Dust and splashed water must stay out of a robot joint where its plastic cap meets the cast housing. The housing there is a round tube, 216 mm outside and 204 mm inside, cut off flat at 10° to square. The cap follows the same outline outside, but its wall is only 3 mm thick.

Three M3 screws draw the cap down onto fixed posts, which leave a gap of 2 mm between cap and housing, give or take the casting's and the moulding's errors. The screws should not have to strain the cap. Three tabs on the cap reach down inside the rim, to a radius of 101 mm from the barrel's axis.

The cap comes off for service. Target protection is IP54. 240 a year.

Fixed posts set the gap, so the seal has to fill it with little force. Closed-cell foam does: 3 mm thick, squeezed to 2, it follows uneven faces and soaks up no water. Solid rubber squeezed by a third would bow the cap between its three screws.

A round tube cut at 10° leaves an ellipse, longer by 1 / cos 10° = 1.015. The gasket is therefore 215 by 218.3 mm outside and 204 by 207.1 mm inside, a band about 5.5 mm wide. The cap's thinner wall squeezes at least 3 - 0.5 = 2.5 mm of that, along the outer edge; the rest lies free on the housing's rim. It keeps 0.5 mm back from the housing's skin, where the squeezed foam can spread without showing. Its inner edge follows the rim's and stays 1 mm clear of the cap's tabs.

It is cut flat from sheet by laser. A few hundred a year do not call for a die, and a worn gasket is replaced from the same file.

The part in CadQuery (millimetres):

```python
"""Large cap gasket."""

import math
import cadquery as cq

CAP_GASKET = 3

# J1 and J2
barrel = 216
slant = 10
wall = 6

stretch = 1 / math.cos(math.radians(slant))
piece = (
    cq.Workplane("XY")
    .ellipse((barrel / 2 - 0.5) * stretch, barrel / 2 - 0.5)
    .ellipse((barrel / 2 - wall) * stretch, barrel / 2 - wall)
    .extrude(CAP_GASKET)
)

result = piece
```
